- This frame closes the rear of a drone's equipment bay and keeps four lengthwise rails in place.
- Datum: x aft from the nose tip, y from the centreline, z up from the thrust line.
- Room: x 602, where the tray's edge stops, to 606, where the deck and a strap along the keel begin.
- Skin inside: about 119 mm wide, from z -65 to z 71.
- Upper rails: 10 x 10 mm, at y ±46, top at z 40. Lower rails: 8 x 8 mm, at y ±46, centre at z -30. All four pass through the frame; the upper ones end at x 606, the lower ones at x 624. From the end of each, a 4 mm carbon rod runs on to the tail, leaning inward by about 5°.
- From ahead: a tray's end tab, 30 mm wide, z -29 to -26. From behind: a deck at z -22 to -19, with tabs 10 mm wide at y ±26.
- Leads and cooling air pass aft, above the deck and below the tray.
- Load: the rails bend as the tail, at x 1094, takes about 370 N upward in a hard landing.
- Quantity: 150 a year.

Here the rails carry the bending and the frame only holds them in place and to the skin, so 4 mm plywood is enough. It is light, bonds well and is laser-cut with every slot in one pass.

Slots are 0.3 mm larger than what enters them, for glue. The lower rails get closed square holes. Outside the upper rails the wood would taper from some 4 mm to almost nothing, too thin to be of use, so those slots run out to the edge. There the glue holds the rail: the landing presses each upper rail with up to 370 N x 488 mm / 65 mm / 2 = 1390 N, and the rod's lean turns about 120 N of it outward, or 1 MPa on the slot's three glued faces of 10 x 4 mm.

A window 68 mm wide and 62 mm high, centred at z 20, passes leads and air above the deck; a lower one, 56 x 18 mm, serves the space below the tray. Both have large corner radii. The big window leaves about 7 mm of wood to the upper rail slots. The band between the windows stays whole, because the tray's and the deck's tabs are glued into it.

CAD program (build123d, mm):

```python
"""Bay frame, drawn flat: x here is the brief's y, y is the brief's z, and z runs aft from the front face at the brief's x 602."""

import math
from functools import cache
from build123d import *

BOND = 0.15
GLUED = 2 * BOND
HULL = [
    (30, 24, -24, 24, 2, 2, 0), (45, 31, -31, 31, 2, 2, 1), (65, 38, -38, 42, 2.1, 2.1, 3), (100, 48, -47, 58, 2.3, 2.2, 4),
    (140, 56, -54, 70, 2.5, 2.3, 4), (185, 62, -59, 78, 2.7, 2.3, 4), (240, 67, -63, 83, 2.9, 2.3, 4), (305, 70, -66, 86, 3, 2.3, 4),
    (375, 71, -69, 87, 3, 2.3, 4), (455, 70, -70, 85, 3, 2.3, 4), (545, 66, -69, 79, 3, 2.3, 4), (645, 57, -65, 68, 2.8, 2.3, 4),
    (750, 47, -59, 55, 2.6, 2.2, 4), (860, 38, -53, 41, 2.4, 2.2, 4), (970, 31, -47, 30, 2.3, 2.2, 4), (1080, 27, -42, 27, 2.3, 2.3, 4),
    (1190, 25, -38, 28, 2.3, 2.5, 4), (1296, 23, -35, 28, 2.3, 2.6, 4),
]
SHELL = 1.2
LINER, LINER_IN = SHELL + BOND, 3
HATCH = ((80, 29), (320, 66))  # ends of the sill line
SADDLE_Z = 40
GEAR_X = (242, 280)
PLY, TAIL_PLY, TRAY_T, DECK_T = 4, 8, 3, 3  # the longerons end in the thicker tail frame
FRAME_X = {"nose": 133, "front gear": GEAR_X[0] - PLY, "rear gear": GEAR_X[1], "wing": 340, "stop": 502, "bay": 602, "deck": 764, "tail": 896}
TRAY_Z, TRAY_HALF, TAB_HALF = -29, 41, 15
DECK_Z = -22
CRADLE = 52
LOOM_Y, LOOM_SLOT = 52, (9, 22)
GROMMET_WALL, RELIEF_R = 1.5, 2  # in the gear frames' loom slots, and at their inside corners
RAIL, RAIL_Y, OVER_RAIL = 10, 46, 8
PAY_RAIL = 8
PAY_Y = 46
LONGERON_D = 4
LONGERONS = [((45, 34), (19, 10)), ((47, -30), (19, -30))]  # y, z at the bay frame and at the tail frame
SILLS = {"upper": (344, 570, 35), "lower": (344, 556, -32)}  # from x, to x, underside
STRAP_HALF, STRAP_T = 8, 1  # butt straps behind the seam of the two shells
SEAM_STRAPS = {"nose": (44, 238, -1), "middle": (284, 361, -1), "keel": (606, 933, -1), "spine": (768, 933, 1)}  # from x, to x, below or above
LEG_TOP = -52
GEAR_T = 8
GEAR_TONGUE = 18


def block(x0, x1, y0, y1, z0, z1):
    return Solid.make_box(x1 - x0, y1 - y0, z1 - z0, Plane((x0, y0, z0)))


def slab(x0, x1, z0=-300, z1=300):
    return block(x0, x1, -300, 300, z0, z1)


def curve(points, tangents=None):
    return Edge.make_spline([Vector(p) for p in points], tangents, parameters=list(range(len(points))), scale=not tangents)


def oval_side(row, side=1):
    """Half a rounded section, from keel to spine."""
    x, half, z0, z1, below, above, draft = row
    mid, lean, steps, points = (z0 + z1) / 2, math.tan(math.radians(draft)), 16, []
    for k in range(steps + 1):
        c, s = math.sin(k * math.pi / steps), -math.cos(k * math.pi / steps)
        n = above if s > 0 else below
        r = (abs(c) ** n + abs(s) ** n) ** (-1 / n)
        points.append((x, side * half * r * c, mid + ((z1 - z0) / 2 - lean * half * r * c) * r * s))
    pace = half * math.pi / steps
    return curve(points, [Vector(0, side, lean) * pace, Vector(0, -side, lean) * pace])


def inset_rows(rows, inset):
    out = []
    for k, row in enumerate(rows):
        a, b = rows[max(k - 1, 0)], rows[min(k + 1, len(rows) - 1)]
        wall = [inset * math.hypot(1, (b[i] - a[i]) / (b[0] - a[0])) for i in (1, 2, 3)]
        out.append((row[0], row[1] - wall[0], row[2] + wall[1], row[3] - wall[2], *row[4:]))
    return out


def oval_body(rows):
    return Solid.make_loft([Wire([oval_side(row, 1), oval_side(row, -1)]) for row in rows])


@cache
def hull(inset=0):
    return oval_body(inset_rows(HULL, inset))


def hull_section(x, inset):
    """The hull's section as a face in a sketch whose axes are y and z."""
    return Plane.YZ.offset(x).to_local_coords((hull(inset) & slab(x, x + 1)).faces().filter_by(Plane.YZ).sort_by(Axis.X)[0])


def sill(line, x):
    (x0, z0), (x1, z1) = line
    return z0 + (z1 - z0) * (x - x0) / (x1 - x0)


def longeron_at(x, ends, side):
    share = (x - FRAME_X["bay"]) / (FRAME_X["tail"] + TAIL_PLY - FRAME_X["bay"])
    (y0, z0), (y1, z1) = ends
    return Vector(x, side * (y0 + (y1 - y0) * share), z0 + (z1 - z0) * share)


name = "bay"

x, thick = FRAME_X[name], TAIL_PLY if name == "tail" else PLY
edge, crown = (hull_section(x if x < 375 else x + thick, inset) for inset in (LINER, LINER_IN))
top = SADDLE_Z + OVER_RAIL if name in ("wing", "stop") else sill(HATCH, x) - 8 if x < HATCH[1][0] else None
behind = hull_section(x if x < 375 else x + thick, LINER + STRAP_T + BOND)
notches = [Pos(0, 50 * way) * Face.make_rect(2 * STRAP_HALF + GLUED, 100) - behind for x0, x1, way in SEAM_STRAPS.values() if x0 < x < x1]
with BuildPart() as plate:
    with BuildSketch():
        add(edge)
        if name in ("wing", "stop"):  # these close over the wing rails, and so hang the fuselage on them
            with Locations((0, SADDLE_Z - 1 + 50)):
                Rectangle(200, 100, mode=Mode.SUBTRACT)
            add(crown)
        if top:
            with Locations((0, top + 50)):
                Rectangle(200, 100, mode=Mode.SUBTRACT)
        if name in ("front gear", "rear gear", "wing"):  # cradles for the packs
            with Locations((0, TRAY_Z + 60)):
                Rectangle(2 * TRAY_HALF + GLUED, 120, mode=Mode.SUBTRACT)
        if name == "nose":
            with Locations((0, TRAY_Z + 60)):
                Rectangle(CRADLE + GLUED, 120, mode=Mode.SUBTRACT)
        if name == "stop":
            with Locations((0, 4)):
                RectangleRounded(56, 36, 8, mode=Mode.SUBTRACT)
            with Locations((0, TRAY_Z + TRAY_T - 50)):
                Rectangle(200, 100, mode=Mode.SUBTRACT)
            with GridLocations(2 * RAIL_Y + 40, 0, 2, 1), Locations((0, SILLS["upper"][2] + TRAY_T / 2)):
                Rectangle(40, TRAY_T + GLUED, mode=Mode.SUBTRACT)
        if name == "bay":
            with Locations((0, TRAY_Z + TRAY_T / 2)):
                Rectangle(2 * TAB_HALF + GLUED, TRAY_T + GLUED, mode=Mode.SUBTRACT)
        for notch in notches:
            add(notch, mode=Mode.SUBTRACT)
        if name in ("front gear", "rear gear", "wing", "stop"):
            lining = 2 * GROMMET_WALL if "gear" in name else 0
            with GridLocations(2 * LOOM_Y, 0, 2, 1):
                SlotOverall(LOOM_SLOT[1] + lining, LOOM_SLOT[0] + lining, rotation=90, mode=Mode.SUBTRACT)
        if name == "nose":
            with Locations((44, 0)):
                SlotOverall(18, 7, rotation=90, mode=Mode.SUBTRACT)
        if "gear" in name:
            with Locations((0, LEG_TOP + GEAR_T / 2)):
                Rectangle(2 * GEAR_TONGUE + GLUED, GEAR_T + GLUED, mode=Mode.SUBTRACT)
                with GridLocations(2 * GEAR_TONGUE - RELIEF_R, GEAR_T - RELIEF_R, 2, 2):
                    Circle(RELIEF_R, mode=Mode.SUBTRACT)
            with Locations((0, TRAY_Z + RELIEF_R / 2)), GridLocations(2 * TRAY_HALF - RELIEF_R, 0, 2, 1):
                Circle(RELIEF_R, mode=Mode.SUBTRACT)
        if name in ("wing", "stop"):
            with Locations(*[(side * RAIL_Y, SADDLE_Z - RAIL / 2) for side in (-1, 1)]):
                Rectangle(RAIL + GLUED, RAIL + GLUED, mode=Mode.SUBTRACT)
        if name == "bay":
            with GridLocations(2 * RAIL_Y + RAIL, 0, 2, 1), Locations((0, SADDLE_Z - RAIL / 2)):
                Rectangle(2 * RAIL + GLUED, RAIL + GLUED, mode=Mode.SUBTRACT)
        if name in ("wing", "bay"):
            inward = 2 * (name == "wing")  # open to the cradle
            with Locations(*[(side * (PAY_Y - inward / 2), TRAY_Z - PAY_RAIL / 2 + TRAY_T) for side in (-1, 1)]):
                Rectangle(PAY_RAIL + GLUED + inward, PAY_RAIL + GLUED, mode=Mode.SUBTRACT)
        if name in ("bay", "deck"):
            with Locations(*[(side * 26, DECK_Z + DECK_T / 2) for side in (-1, 1)]):
                Rectangle(10 + GLUED, DECK_T + GLUED, mode=Mode.SUBTRACT)
        windows = {"wing": [(-45, 70, 16)], "bay": [(20, 68, 62), (-46, 56, 18)], "deck": [(14, 46, 50), (-39, 36, 18)], "tail": [(-7, 18, 60)]}
        for z, width, height in windows.get(name, []):
            with Locations((0, z)):
                RectangleRounded(width, height, 0.45 * min(width, height), mode=Mode.SUBTRACT)
        if name == "deck":
            with Locations(*[tuple(longeron_at(x + PLY / 2, ends, side))[1:] for ends in LONGERONS for side in (-1, 1)]):
                Circle(LONGERON_D / 2 + 0.2, mode=Mode.SUBTRACT)
    extrude(amount=thick)

result = plate.part
```
